A delivery robot's touchscreen needs a front housing. Work from the centre of the screen's face, x across, y up.

The cover glass is 268 x 184 mm with R18 corners, 1.3 mm thick, black outside the 217 x 136 mm picture, and bonded in flush with the front; the display behind it is 229 x 149 mm. A steel bracket, 15 mm behind the face, carries the housing by 2.9 mm tapping screws at x ±124, y ±50. A separate back closes it 40 mm behind the face, with the same screws at x ±118, y ±86 and at x 0, y 86. The screen leans back 23 degrees from upright. People push the robot by the top edge with up to 150 N, rearward. It is a visible white part, wiped with a damp cloth, and 1,500 are made a year.

A visible shell with nine screw points and a glass seat, 1,500 times a year, calls for injection moulding. ABS is tough and takes a good white surface.

The front is 278 x 194 mm with R23 corners, so a 4.5 mm rim frames the glass. The glass lies in a recess 1.3 mm deep, with 0.5 mm of play, on a floor with a 231 x 151 mm window for the display. Walls are 2.5 mm, and the sides have 1 degree of draft toward the open back.

Four bosses reach back to the bracket. Of the push, 138 N acts square to the screen, 45 mm above the upper pair; it presses those with about 100 N each, or 3 MPa, and pulls the lower screws with about 30 N each.

The five rear bosses are 9 mm thick, so they are cored from under the glass, where the holes don't show. The inside corner round the floor is only R0.8, since a larger one would gather plastic and sink the rim.

The model, in CadQuery:

```python
"""Head bezel."""

import math
import cadquery as cq

PILOT = 2.3  # for the 2.9 tapping screws
DRAFT = 1
SIDES = (1, -1)  # right, left, as one faces the screen
ENDS = (-1, 1)  # lower, upper
HEAD_W = 278
HEAD_H = 194
HEAD_R = 23
HEAD_DEPTH = 40
HEAD_WALL = 2.5
HEAD_ROOT_R = 0.8  # inside corner of the bezel; a larger one sinks the rim
GLASS_RIM, GLASS_T = 5, 1.3
LCD = (229, 149, 5.5)
BACK_SCREWS = [(-118, 86), (0, 86), (118, 86), (-118, -86), (118, -86)]
BRACKET_DEPTH = 15
BRACKET_BOLTS = (248, 100)


def grid(width, length, x=0, y=0):
    """The four corners of a bolt pattern, the lower pair first."""
    return [(x + s * width / 2, y + e * length / 2) for e in ENDS for s in SIDES]


def drafted(height, angle=DRAFT):
    return height * math.tan(math.radians(angle))


def head_outline(inset):
    return (
        cq.Sketch()
        .rect(HEAD_W - 2 * inset, HEAD_H - 2 * inset)
        .vertices()
        .fillet(HEAD_R - inset)
    )


def behind(depth):
    """A plane this far behind the screen's face, looking backward."""
    return cq.Workplane(cq.Plane(origin=(0, 0, -depth), xDir=(-1, 0, 0), normal=(0, 0, -1)))


def bezel_room():
    """The inside of the bezel, round its screw bosses."""
    floor = GLASS_T + HEAD_WALL
    back_bosses = (
        behind(floor).pushPoints(BACK_SCREWS).circle(9 / 2)
        .extrude(HEAD_DEPTH - floor, taper=DRAFT)
    )
    bracket_bosses = (
        behind(floor).pushPoints(grid(*BRACKET_BOLTS)).circle(7 / 2)
        .extrude(BRACKET_DEPTH - floor, taper=DRAFT)
    )
    return (
        behind(floor)
        .placeSketch(head_outline(HEAD_WALL))
        .extrude(HEAD_DEPTH - floor, taper=-DRAFT)
        .faces(">Z").edges().fillet(HEAD_ROOT_R)
        .cut(back_bosses)
        .cut(bracket_bosses)
    )


glass = cq.Workplane("XY").placeSketch(head_outline(GLASS_RIM - 0.5)).extrude(-GLASS_T)
# cored from under the glass
cores = behind(0).pushPoints(BACK_SCREWS).circle(5.4 / 2).extrude(HEAD_DEPTH - 8, taper=DRAFT)
back_pilots = cq.Workplane("XY").pushPoints(BACK_SCREWS).circle(PILOT / 2).extrude(-HEAD_DEPTH)
bracket_pilots = (
    cq.Workplane("XY", origin=(0, 0, -BRACKET_DEPTH))
    .pushPoints(grid(*BRACKET_BOLTS))
    .circle(PILOT / 2)
    .extrude(11, taper=0.6)
)

bezel = (
    cq.Workplane("XY", origin=(0, 0, -HEAD_DEPTH))
    .placeSketch(head_outline(-drafted(HEAD_DEPTH)))
    .extrude(HEAD_DEPTH, taper=DRAFT)
    .faces(">Z").edges().fillet(3)
    .cut(bezel_room())
    .cut(glass)
    .cut(cq.Workplane("XY").box(LCD[0] + 2, LCD[1] + 2, 10))
    .cut(cores)
    .cut(back_pilots)
    .cut(bracket_pilots)
)

result = bezel
```
